Your part is the pinned cylinder of a music box, which plucks an 18-tooth steel comb once per note. Measure from its front end.

The comb's tracks are 0.9 mm apart, the first at 1.63 mm. The tune chart lists 44 pins on a grid of 25 beats to the turn, and leaves 21.6° free on either side of one line along the cylinder. The teeth are set for a 12.4 mm cylinder with pins about 0.4 mm high, and press on a pin with up to 0.6 N.

A plastic cap closes each end. Its groove is 0.9 mm deep, with a 12.3 mm outer lip and an 11.2 mm spigot; the groove floors are 20.1 mm apart. The rear cap drives through a key 1.5 mm wide that reaches 1.9 mm in from the end, with up to 170 N mm.

Other tunes will follow, so keep their tooling cheap. It is seen through a clear lid and should look gold. Yearly need: 500,000.

Setting 44 separate pins in each cylinder would mean 22 million a year. Instead the pins are pushed up out of flat brass strip by a progressive die, and the blank is wrapped round a mandrel and plated gold. Another tune then needs only other pin punches.

The strip is 0.6 mm thick, which fits between the caps' spigots and lips. A half shear can raise a pin to about 0.6 of the thickness, so the pins are 0.36 mm high and 0.48 mm across, each with a hollow behind it.

The butt seam lies on the chart's free line, where no pin is near. It is left 0.04 mm open, and the caps' lips, 0.1 mm smaller than the shell, draw it together. A notch 1.6 mm wide and 2 mm deep straddles the seam at the rear end and takes the key, which also sets the pins' angle to the cap.

The model, in CadQuery:

```python
"""Drum shell. Curled strip, seam on +x; each pin is pushed out of the sheet and has a hollow behind it."""

import cadquery as cq

SHELL_D, SHELL_T, SEAM = 12.4, 0.6, 0.04  # sheet thickness and seam
PIN_D, PIN_H = 0.8 * SHELL_T, 0.6 * SHELL_T  # as slim and as high as a half shear goes
FLANGE_Y = 5.1
FLANGE_T = 1.7
DRIVE_Y = 25.1
GROOVE = 0.9
KEY_W = 1.6
KEY_L = 2
SHELL_Y = FLANGE_Y + FLANGE_T - GROOVE
SHELL_L = DRIVE_Y + GROOVE - SHELL_Y
COMB_Y = 7.2
TOOTH_PITCH = 0.9
SLIT = 0.25
TUNE = [(29, [13]), (27, [18.5]), (24, [9, 21]), (27, [18]), (26, [14, 19]), (22, [3, 15, 22]),
        (22, [10, 20]), (21, [4, 16]), (19, [1, 7, 17]), (17, [0, 2, 6, 8, 12]), (15, [5, 16]),
        (17, [0.5, 6.5, 12.5]), (14, [2, 11, 14, 22]), (12, [4, 8]), (10, [1, 10, 13, 19, 22]), (9, [7, 21]),
        (7, [16]), (5, [4, 20, 22])]
BEATS = 25
FIRST_BEAT = 1.5
TEETH = range(len(TUNE))
TOOTH_Y = [COMB_Y + (TOOTH_PITCH - SLIT) / 2 + i * TOOTH_PITCH for i in TEETH]


def pins():
    """Each pin's angle from the seam and its place along the shell."""
    return [(360 - (beat + FIRST_BEAT) * 360 / BEATS, TOOTH_Y[i] - SHELL_Y) for i in TEETH for beat in TUNE[i][1]]


def pegs(radius):
    """A radial peg at every pin's place, its middle at the given radius."""
    peg = cq.Workplane("YZ", origin=(radius - PIN_H, 0, 0)).circle(PIN_D / 2).extrude(2 * PIN_H).val()
    return cq.Workplane().newObject([peg.moved(cq.Location((0, 0, z), (0, 0, 1), angle)) for angle, z in pins()])


r = SHELL_D / 2
seam_end = cq.Workplane(origin=(r, 0, SHELL_L))
shell = (
    cq.Workplane()
    .circle(r)
    .circle(r - SHELL_T)
    .extrude(SHELL_L)
    .cut(seam_end.box(r, SEAM, 2 * SHELL_L))
    .cut(seam_end.box(r, KEY_W, 2 * KEY_L))
    .union(pegs(r))
    .cut(pegs(r - SHELL_T))
)

result = shell
```
